The right wing of a survey drone is a bead-foam shell, open underneath. This part closes it outboard of the boom, flush with the wing's lower surface, in a recess 4 mm deep. With X aft from the leading edge and Y outboard, the recess runs from Y 431 to 1,004 and from X 11 to 250; from Y 562 its rear edge lies at X 199, narrowing to 194, and from Y 930 its front edge runs back to X 32. Tubes in the wing need support from below: 12 mm with its underside at Z 130 (X 72, to Y 560), 10 mm at Z 127.5 (X 170, to Y 480) and 8 mm at Z 122 (X 72, Y 560 to 960). The wing's lower surface there lies between Z 115 and 118. Keep clear of a 45 x 44 mm servo tray at X 150, Y 680, of three 22 mm long saddle cheeks at the inboard edge (X 72, 170, 216) and of a 6 mm pitot tube at Y 673 in the front edge. The saddles' bolts are in before the cover: their 5.5 mm heads reach out to Y 436.5 at Z 112, just below the wing. A 6 mm static port sits at X 222, Y 540. The closed bays beyond Y 558 must drain and follow the air pressure. 1,000 a year.

The cover takes the same moulded bead foam as the wing, so that glue, colour and thermal growth match. It is a 4 mm sheet that follows the wing's lower surface and fills the recess.

Ridges 4 mm wide rise from its inner face to the undersides of the three tubes. Glued in place, the cover holds each tube up in its groove, so the wing needs no separate clamps. The ridges taper for the tool.

One window lets the servo tray through. Three shallow notches at the inboard edge clear the saddles, and one in the front edge clears the pitot. The saddles' bolt heads reach 2.7 mm past the notches, so the cover can't go straight up: its inboard edge goes in over the heads first, then the outboard end swings up. The static port's hole, about 6.2 mm wide at the surface, leaves a little room for glue.

Eleven vents, about 8 mm square at the surface, drain the bays and let the air inside follow the outside pressure in a climb. Three lie in each of the bays round Y 605, 783 and 915. Water sets their size. For the air alone 3.5 mm square would do, but surface tension holds 4 x 0.072 / (9,810 x 0.0035) = 0.0084 m, about 8 mm of water, at such a hole, so some 4 mm could stand on the 4 mm sheet. At 8 mm square it holds only 4 x 0.072 / (9,810 x 0.008) = 0.0037 m, or 3.7 mm, less than the sheet's thickness. The servo's bay could breathe through the wire channels into its neighbour. That wouldn't drain it: ahead of the ridge at X 72, water would have only the 2 mm gaps beside the ridge to leave by, and glue can close them. So this bay has the other two vents, at X 45 and X 100, Y 690, one on each side of the ridge.

The model, in build123d:

```python
"""Right outer cover."""

import math
from bisect import bisect
from functools import cache
from build123d import *

RIGHT, LEFT = 1, -1
SIDES = (RIGHT, LEFT)
FOAM_DRAFT = 1.5
SKIN = 4
ROOT_Y = 133
RIB_DEEP = 12
ROOT_FOIL = (0, 293, 129, 114, 31, 10, 3)
WING = [(ROOT_Y + RIB_DEEP, *ROOT_FOIL), (300, *ROOT_FOIL), (421, 0, 290, 129, 114, 31, 10, 3), (572, 0, 281, 127.5, 113, 30, 9.5, 3),
        (917, 0, 262, 125, 111, 27, 8.5, 3), (965, 3, 258, 125, 113, 25, 8, 3), (1000, 15, 254, 127, 119, 21, 6.5, 3),
        (1025, 38, 251, 130, 125, 15, 4.5, 3), (1042, 85, 249, 134, 130, 8, 2, 3), (1050, 165, 248, 136, 133, 4, 0.5, 3)]
SPARS = [(72, 136, 12, 660), (170, 132.5, 10, 480)]
OUTER_SPAR, OUTER_SPAR_FROM = (SPARS[0][0], 126, 8, 960), 560  # bonded under the front spar's last 100 mm
WEB = 4
OUTER_COVER = [(11, 431.2), (250, 431.2), (250, 562), (199, 562), (194, 1004), (32, 1004), (11, 930)]
CELL_VENTS = [(x, y) for x in (45, 100, 160) for y in (605, 783, 915)] + [(45, 690), (100, 690)]  # drain the outer cells and let them breathe at altitude
CELL_VENT_WIDE = 8.6  # at the tool's foot; the draft leaves 8 at the wing's surface, which surface tension can't keep shut
BOOM_Y = 421
TUBE = 20
SADDLE_X = (SPARS[0][0], SPARS[1][0], 216)
SADDLE_LONG = 22
SADDLE_WALL = 2.5
SADDLE_SUNK = 3  # the middle saddle, on the rear spar, ends under the skin
AILERON_ENDS, AILERON_HORN, AILERON_HINGES = ((219, 573, 124.8), (212, 917, 121.3)), 698, (616, 743, 870)
HINGE_GAP, LEAF, LEAF_WIDE = 1, 13, 10
PLATE, PLATE_THICK, HORN_STACK, HORN_EYE = (20, 28), 1.5, 9, (-7, 21)
ROD_LONG, SERVO_ARM, BALL_OFFSET = 66, 16, 3.5
SERVO_AXIS = 6.75
SERVO_HIGH = 31.1
ARM_THICK, ARM_WEB = 2, 1.2  # the web lies between the shaft's end and the screw's head
ARM_MIDDLE = SERVO_HIGH + ARM_WEB - ARM_THICK / 2
SERVO_TRAY = (45, 44)
SERVO_TRAY_Y = -16.9
PITOT_Y, PITOT_Z = 673, 126
STATIC_X = 222
STATIC_Y = 540
STATIC_D = 6


def rect(u0, u1, v0, v1):
    return [(u0, v0), (u1, v0), (u1, v1), (u0, v1)]


def rod(start, end, d, end_d=None):
    """A cylinder, or a cone, between two points."""
    way = Vector(end) - Vector(start)
    plane = Plane(origin=start, z_dir=way)
    return Solid.make_cone(d / 2, end_d / 2, way.length, plane) if end_d else Solid.make_cylinder(d / 2, way.length, plane)


def prism(axis, points, start, end, draft=0.0, radius=0.0):
    """An outline, given in the two other coordinates, drawn along an axis; it narrows toward its end by the draft."""
    def spot(u, v, w=start):
        return Vector({"X": (w, u, v), "Y": (u, w, v), "Z": (u, v, w)}[axis])
    plane = Plane(origin=spot(0, 0), z_dir=spot(0, 0, end) - spot(0, 0))
    flat = [tuple(plane.to_local_coords(spot(*p)))[:2] for p in points]
    turning = sum(a[0] * b[1] - a[1] * b[0] for a, b in zip(flat, flat[1:] + flat[:1]))
    with BuildPart() as solid:
        with BuildSketch(plane) as sketch:
            Polygon(*(flat if turning > 0 else flat[::-1]), align=None)
            if radius:
                fillet(sketch.vertices(), radius)
        extrude(amount=abs(end - start), taper=draft)
    return solid.part.solid()


def well(floor, size, way, depth=26):
    """A drafted pocket over a slanted floor, open along Z."""
    low = [(floor * Pos(x, y)).position for x, y in rect(-size[0] / 2, size[0] / 2, -size[1] / 2, size[1] / 2)]
    lean = depth * math.tan(math.radians(FOAM_DRAFT))
    high = [p + Vector(x, y, way * depth) for p, (x, y) in zip(low, rect(-lean, lean, -lean, lean))]
    return Solid.make_loft([Wire.make_polygon(low), Wire.make_polygon(high)], ruled=True)


def eased(rows, count):
    """Rows at even steps, on curves that pass through the given ones and never overshoot them."""
    steps = [math.hypot(b[0] - a[0], max(abs(v - u) for u, v in zip(a[1:5], b[1:5]))) ** 0.7 for a, b in zip(rows, rows[1:])]
    rates = [[(v - u) / h for u, v in zip(a, b)] for a, b, h in zip(rows, rows[1:], steps)]
    slopes = [rates[0], *([2 * p * q / (p + q) if p * q > 0 else 0 for p, q in zip(a, b)] for a, b in zip(rates, rates[1:])), rates[-1]]
    out = []
    for i in range(count):
        s, k = i * sum(steps) / (count - 1), 0
        while k < len(steps) - 1 and s > steps[k]:
            s, k = s - steps[k], k + 1
        t, h = s / steps[k], steps[k]
        out.append(tuple((1 + 2 * t) * (1 - t) ** 2 * a + t * (1 - t) ** 2 * h * p + t * t * (3 - 2 * t) * b + t * t * (t - 1) * h * q
                         for a, b, p, q in zip(rows[k], rows[k + 1], slopes[k], slopes[k + 1])))
    return out


def row_at(rows, place):
    """The row at any place along a table."""
    fine = eased(rows, 300)
    k = min(max(bisect([r[0] for r in fine], place), 1), len(fine) - 1)
    t = (place - fine[k - 1][0]) / (fine[k][0] - fine[k - 1][0])
    return tuple(a + (b - a) * t for a, b in zip(fine[k - 1], fine[k]))


def foil_height(row, x, face):
    """Height of a section's upper (1) or lower (-1) face, or of its camber line (0), at X."""
    _, lead, trail, lead_z, trail_z, thick, camber, edge = row
    t = min(max((x - lead) / (trail - lead), 0), 1)
    half = 5 * (thick - 0.3 * edge) * (0.2969 * t ** 0.5 - 0.126 * t - 0.3516 * t ** 2 + 0.2843 * t ** 3 - 0.1036 * t ** 4) + edge * t / 2
    return lead_z + (trail_z - lead_z) * t + camber * 4 * t * (1 - t) * (1.1 - 0.2 * t) + face * half


def foil_section(row, grow=0.0, least=2.5):
    """An aerofoil across Y, grown or shrunk by a wall; a shrunk one ends where it gets thin."""
    y, lead, trail = row[:3]
    end = trail + max(grow, 0)
    while foil_height(row, end, 1) - foil_height(row, end, -1) + 2 * grow < least:
        end -= 1
    points = []
    for k in range(-12, 13):
        share = 1 - math.cos(k * math.pi / 24)
        x = lead + (end - lead) * share
        blunt = math.sqrt(1 - (1 - min(share * 10, 1)) ** 2)
        points.append(Vector(x - grow * (1 - share) ** 6, y, foil_height(row, x, math.copysign(1, k)) + math.copysign(blunt, k) * grow))
    return Wire([Edge.make_spline(points, parameters=list(range(25))), Edge.make_line(points[-1], points[0])])


def panel(rows, count):
    return Solid.make_loft([foil_section(r) for r in eased(rows, count)])


def root_height(x, face, foil=ROOT_FOIL):
    return foil_height((0, *foil), x, face)


def frame(origin, x_dir, z_dir):
    return Location(Plane(origin=origin, x_dir=x_dir, z_dir=z_dir))


class Surface:
    """A hinged control surface. Its frame lies on the hinge line: X aft, Z toward the horn; way * Y runs from root to tip."""

    def __init__(self, place, way, ends, hinges, bevels, apex=0, slope=0, horn=None, servo_z=0):
        self.place, self.way, self.ends, self.bevels, self.apex = place, way, ends, bevels, apex
        self.hinges = [Pos(0, way * s, 0) * Rot(0, -slope, 0) for s in hinges]
        if horn:
            self.horn = Pos(horn[0], 0, horn[1]) * Rot(0, -horn[2], 0)
            eye = (self.horn * Pos(HORN_EYE[0], 0, HORN_EYE[1])).position
            tip = Vector(eye.X - math.sqrt(ROD_LONG ** 2 - (servo_z + SERVO_ARM - eye.Z) ** 2), 0, servo_z + SERVO_ARM)
            self.tray = frame((tip.X - SERVO_AXIS, 0, servo_z), (way, 0, 0), (0, 0, 1))
            self.servo = frame((tip.X, -way * ARM_MIDDLE, servo_z), (1, 0, 0), (0, way, 0))
            self.arm = frame((tip.X, -way * ARM_MIDDLE, servo_z), (0, 0, 1), (0, way, 0))
            self.links = [frame(a + Vector(0, way * BALL_OFFSET, 0), b - a, (0, way, 0)) for a, b in ((tip, eye), (eye, tip))]

    def gap(self):
        """What the fixed panel leaves free."""
        nose = -HINGE_GAP - 30 * math.tan(math.radians(3))
        outline = [(-HINGE_GAP, self.apex), (nose, self.apex + 30), (90, self.apex + 30), (90, self.apex - 30), (nose, self.apex - 30)]
        return self.place * prism("Y", outline, self.way * (self.ends[0] - HINGE_GAP), self.way * (self.ends[1] + HINGE_GAP))

    def blank(self):
        """The surface's room, with its bevelled nose."""
        near, far = (HINGE_GAP + 30 * math.tan(math.radians(b)) for b in self.bevels)
        return self.place * prism("Y", [(HINGE_GAP, 0), (near, 30), (85, 30), (85, -30), (far, -30)], *(self.way * s for s in self.ends))

    def hinge_pockets(self):
        """A pocket for both leaves, a notch for the knuckle and two glue holes at each hinge."""
        return [self.place * tool for h in self.hinges for tool in (
            well(h * Pos(0, 0, -0.5), (2 * LEAF + 1, LEAF_WIDE + 0.4), 1),
            well(Pos(0, h.position.Y, -9), (4.4, 7), 1, 10),
            *(rod((x, h.position.Y + 0.1, -9), (x, h.position.Y + 0.1, 4), 2.4) for x in (-9, 9)))]

    def horn_seats(self):
        """The horn's seat with the hole for its boss; the backing plate's seat."""
        middle = (self.horn * Pos(0, 0, HORN_STACK / 2)).position
        return ([self.place * well(self.horn * Pos(-4, 0, HORN_STACK - PLATE_THICK), (PLATE[0] + 8.4, 16.4), 1),
                 self.place * rod(middle + Vector(0, 0, 6), middle - Vector(0, 0, 6), 7.4, 6.6)],
                self.place * well(self.horn * Pos(0, 0, PLATE_THICK), (PLATE[0] + 0.6, PLATE[1] + 0.4), -1))

    def tray_pocket(self):
        return self.place * well(Pos(self.tray.position + Vector(0, self.way * SERVO_TRAY_Y, -8)), SERVO_TRAY, 1)

    def in_tray(self, forward, y):
        """A point at half the tray's depth."""
        return (self.place * self.tray * Pos(-self.way * forward, y, 0)).position


def aileron_surface(side):
    inner, outer = (Vector(x, side * y, z) for x, y, z in AILERON_ENDS)
    along = (inner - outer).normalized() * side
    aft = Vector(0, 0, 1).cross(along).normalized()
    origin = inner + (outer - inner) * ((AILERON_HORN - abs(inner.Y)) / abs(outer.Y - inner.Y))
    return Surface(frame(origin, aft, aft.cross(along)), -side, [end[1] - AILERON_HORN for end in AILERON_ENDS],
                   [y - AILERON_HORN for y in AILERON_HINGES], (20, 3), apex=2.7, slope=12, horn=(17, -0.9, 12.5), servo_z=-0.3)


AILERONS = {side: aileron_surface(side) for side in SIDES}


@cache
def wing_loft():
    return panel(WING, 30)


def cover(loft, plan, ridges):
    """Closes a panel's cells from below; its ridges carry the spars."""
    with BuildPart() as sheet:
        add(prism("Z", plan, 60, 160, 0, 5))
        add(loft, mode=Mode.INTERSECT)
        add(Pos(0, 0, SKIN) * loft, mode=Mode.SUBTRACT)
        for (x, z, d, _), start, end in ridges:
            add(prism("Z", rect(x - WEB / 2, x + WEB / 2, start + 4, end - 4), foil_height(row_at(WING, start + 4), x, -1) + 1.2, z - d / 2, FOAM_DRAFT))
    return sheet.part


OUTER_RIDGES = [(SPARS[0], OUTER_COVER[0][1], OUTER_SPAR_FROM), (SPARS[1], OUTER_COVER[0][1], SPARS[1][3]), (OUTER_SPAR, OUTER_SPAR_FROM, OUTER_SPAR[3])]


def saddle_tops(x):
    """Heights of a saddle's front and rear corner."""
    return [root_height(x + s * SADDLE_LONG / 2, 1) + (-SADDLE_SUNK if x == SPARS[1][0] else 0.1) for s in (-1, 1)]


def saddle_slots(way):
    inner, outer = BOOM_Y + way * (TUBE / 2 - 0.6), BOOM_Y + way * (TUBE / 2 + SADDLE_WALL + 0.4)
    slots = [prism("Z", rect(x - SADDLE_LONG / 2 - 0.6, x + SADDLE_LONG / 2 + 0.6, inner, outer), 105, 155, 0.6) for x in SADDLE_X]
    x, (front, back) = SADDLE_X[1], saddle_tops(SADDLE_X[1])
    slots[1] &= prism("Y", [(x - 12, 100), (x + 12, 100), (x + 12, back - 0.1), (x - 12, front + 0.2)], inner - way, outer + way)
    return slots


def pitot_slot():
    return prism("Z", rect(-10, 20, PITOT_Y - 3.4, PITOT_Y + 3.4), 105, PITOT_Z + 3, 1)


STATIC_PORT = Pos(STATIC_X, STATIC_Y, foil_height(row_at(WING, STATIC_Y), STATIC_X, -1))


def outer_cover_windows(side):
    windows = [AILERONS[RIGHT].tray_pocket(), *saddle_slots(1), *(prism("Z", rect(x - CELL_VENT_WIDE / 2, x + CELL_VENT_WIDE / 2, y - CELL_VENT_WIDE / 2, y + CELL_VENT_WIDE / 2), 105, 130, FOAM_DRAFT) for x, y in CELL_VENTS)]
    return windows + [pitot_slot(), STATIC_PORT * rod((0, 0, -2), (0, 0, SKIN + 2), STATIC_D + 0.3, STATIC_D)] * (side == RIGHT)


skin = cover(wing_loft(), OUTER_COVER, OUTER_RIDGES)
tools = outer_cover_windows(RIGHT)

with BuildPart() as body:
    add(skin)
    for tool in tools:
        add(tool, mode=Mode.SUBTRACT)

result = body.part
```
